Background: pallets roll on and off a deck over its two ends. A cross member at each end holds the frame together and carries sensors. 80 a year.

Distances are outward from the deck's middle, heights above the floor.
- It joins two side plates whose facing surfaces are 909 mm apart and which reach 560 mm out.
- The end roller, with its chain wheel, reaches 481 mm out.
- A 10 mm rib (and at one end a motor plate) meets its inner face 520 mm out. Opposite the rib, a load stop is welded on, 246 to 267 mm high, pushing with 2.3 kN.
- Two sensors, 207 mm either side of the middle, are held by M4 screws from inside, at heights of 228 and 252 mm.
- Above each sensor lies a 3 mm cover with two M5 button-head screws, 110 mm apart and 541 mm out.
- Nothing may rise above 290 mm.

Sensors need an upright face and their covers a level one, so the tie is an angle folded from 5 mm S235 sheet. It is laser-cut, folded once, tapped, and welded between the side plates at its full 909 mm length.

The web stands 520 mm out, 39 mm clear of the chain wheel, and is 94 mm high. The flange turns outward by 32 mm, away from the rollers, and forms a shelf over the sensors.

The shelf's height follows from the limit above it. The cover takes 3 mm and a screw head 2.75 mm, so with the flange at 284 mm everything ends at 289.75 mm.

The sensor holes are plain, 4.5 mm. The cover holes are tapped M5, and 5 mm of flange gives them one diameter of thread.

The stop is welded to the flat web, below the bend, with the rib behind it. Its push goes into the rib, so the thin web needn't carry it across to the side plates.

The model, in CadQuery:

```python
"""End tie."""

import cadquery as cq

SIDES = (-1, 1)
CLEARANCE = {3: 3.4, 4: 4.5, 5: 5.5, 6: 6.6, 8: 9, 10: 11, 12: 13.5}
DECK_INSIDE = (-393, 516)
DECK_LOW = 190
DECK_MID = sum(DECK_INSIDE) / 2
TIE_X, TIE_T, TIE_R, TIE_TOP, TIE_EDGE = 520, 5, 6.5, 284, 552  # all that lies ahead of the end rollers stays 15 below them
COVER_OFFSET = 207
COVER_SCREWS = [(541, -55), (541, 55)]
SENSOR_Z = 240
SENSOR_SCREWS = [(0, -12), (0, 12)]


def moved(points, u, v):
    return [(p + u, q + v) for p, q in points]


half = DECK_INSIDE[1] - DECK_MID
tie = (
    cq.Workplane("XZ")
    .polyline([
        (TIE_EDGE, TIE_TOP),
        (TIE_X, TIE_TOP),
        (TIE_X, DECK_LOW),
        (TIE_X + TIE_T, DECK_LOW),
        (TIE_X + TIE_T, TIE_TOP - TIE_T),
        (TIE_EDGE, TIE_TOP - TIE_T),
    ])
    .close()
    .extrude(half, both=True)
)
tie = tie.edges(cq.selectors.NearestToPointSelector((TIE_X + TIE_T, 0, TIE_TOP - TIE_T))).fillet(TIE_R)
tie = tie.edges(cq.selectors.NearestToPointSelector((TIE_X, 0, TIE_TOP))).fillet(TIE_R + TIE_T)

for s in SIDES:
    cover_holes = (
        cq.Workplane("XY", origin=(0, 0, TIE_TOP - TIE_T))
        .pushPoints(moved(COVER_SCREWS, 0, s * COVER_OFFSET))
        .circle(5 / 2)
        .extrude(TIE_T)
    )
    sensor_holes = (
        cq.Workplane("YZ", origin=(TIE_X, 0, 0))
        .pushPoints(moved(SENSOR_SCREWS, s * COVER_OFFSET, SENSOR_Z))
        .circle(CLEARANCE[4] / 2)
        .extrude(TIE_T)
    )
    tie = tie.cut(cover_holes).cut(sensor_holes)

result = tie
```
